Disposable tips are wedged on the hard end of a pipette's cone. Just above that, a soft ring has to seal each tip and keep it from wobbling. Please design the ring.

All heights are from the cone's end, where the cone is 4.75 mm across; it widens by 0.07 mm per mm. From 0.6 mm up to the groove, its radius is eased by up to 0.06 mm. The ring's groove runs from 3.4 to 6.8 mm and is 0.58 mm deep, measured from the full cone; its lower wall is 0.52 mm high. Its floor follows the cone, from 3.83 mm across at the lower end. In the top 0.4 mm the floor rises by up to 0.2 mm.

The tip slides on from below until its rim is 7 mm up. Its bore then measures 4.71 mm at the cone's end and widens like the cone. A tip may take 8.3 N to fit, and the hard end uses an estimated 5.7 N of that.

Tips change all day, at 15 to 40 °C, and the cone is wiped with 70 % ethanol. Twelve per pipette make 60,000 a year.

About 2.6 N is left for sealing the tip, so the ring may touch it only on a narrow line. It is pressed from silicone, soft enough to follow the tip's bore.

The body is 0.5 mm thick in a groove of 0.58 mm. It lies 0.08 mm below the cone, and the seated tip clears it by 0.06 mm. Only a rounded bead touches. It fills the lowest 1 mm and stands 0.04 mm above the cone at its crest, 3.9 mm up. The tip's bore there is 4.98 mm and the bead 5.10 mm, so the bead is squeezed 0.06 mm. I estimate 1.2 N of drag, to be tested. A press along all 3.4 mm would rub on nearly five times the length.

The ring is moulded 0.1 mm smaller in radius than it sits. That stretches it 0.1 / 1.81 = 5.5 %, and it grips its groove without glue. The stretch also thins it by about 2 %, which takes 0.013 mm off the 0.62 mm at the bead's crest and would leave a squeeze of only 0.047 mm. The mould must therefore make the crest 0.013 mm higher. The inner top corner is cut back to match the groove's raised floor.

The part in build123d (millimetres):

```python
"""Cone sleeve. As it sits, or smaller by slack as it is moulded, where the bead's crest needs 0.013 more. Only the bead touches the tip.

x runs up the cone's axis, and the cone's end is at x = -13."""

from build123d import *

CONE_X = -13
CONE_D = 4.75
CONE_TAPER = 0.07
SLEEVE_X, SLEEVE_L, SLEEVE_DEPTH, SLEEVE_WALL, BEAD = -9.6, 3.4, 0.58, 0.5, 0.04


def cone_r(x):
    return (CONE_D + CONE_TAPER * (x - CONE_X)) / 2


def sleeve_seat():
    """The floor of the sleeve's groove: it follows the cone, and its upper corner is filled."""
    low, high = SLEEVE_X, SLEEVE_X + SLEEVE_L
    return [(x, cone_r(x) - SLEEVE_DEPTH + rise) for x, rise in ((low, 0), (high - 0.4, 0), (high, 0.2))]


slack = 0

foot, head, high = ((x, cone_r(x) - SLEEVE_DEPTH + SLEEVE_WALL - slack) for x in (SLEEVE_X, SLEEVE_X + 1, SLEEVE_X + SLEEVE_L))
with BuildPart() as p:
    with BuildSketch():
        with BuildLine():
            Polyline(foot, *[(x, r - slack) for x, r in sleeve_seat()], high, head)
            ThreePointArc(foot, (SLEEVE_X + 0.5, cone_r(SLEEVE_X + 0.5) + BEAD - slack), head)
        make_face()
    revolve(axis=Axis.X)

result = p.part
```
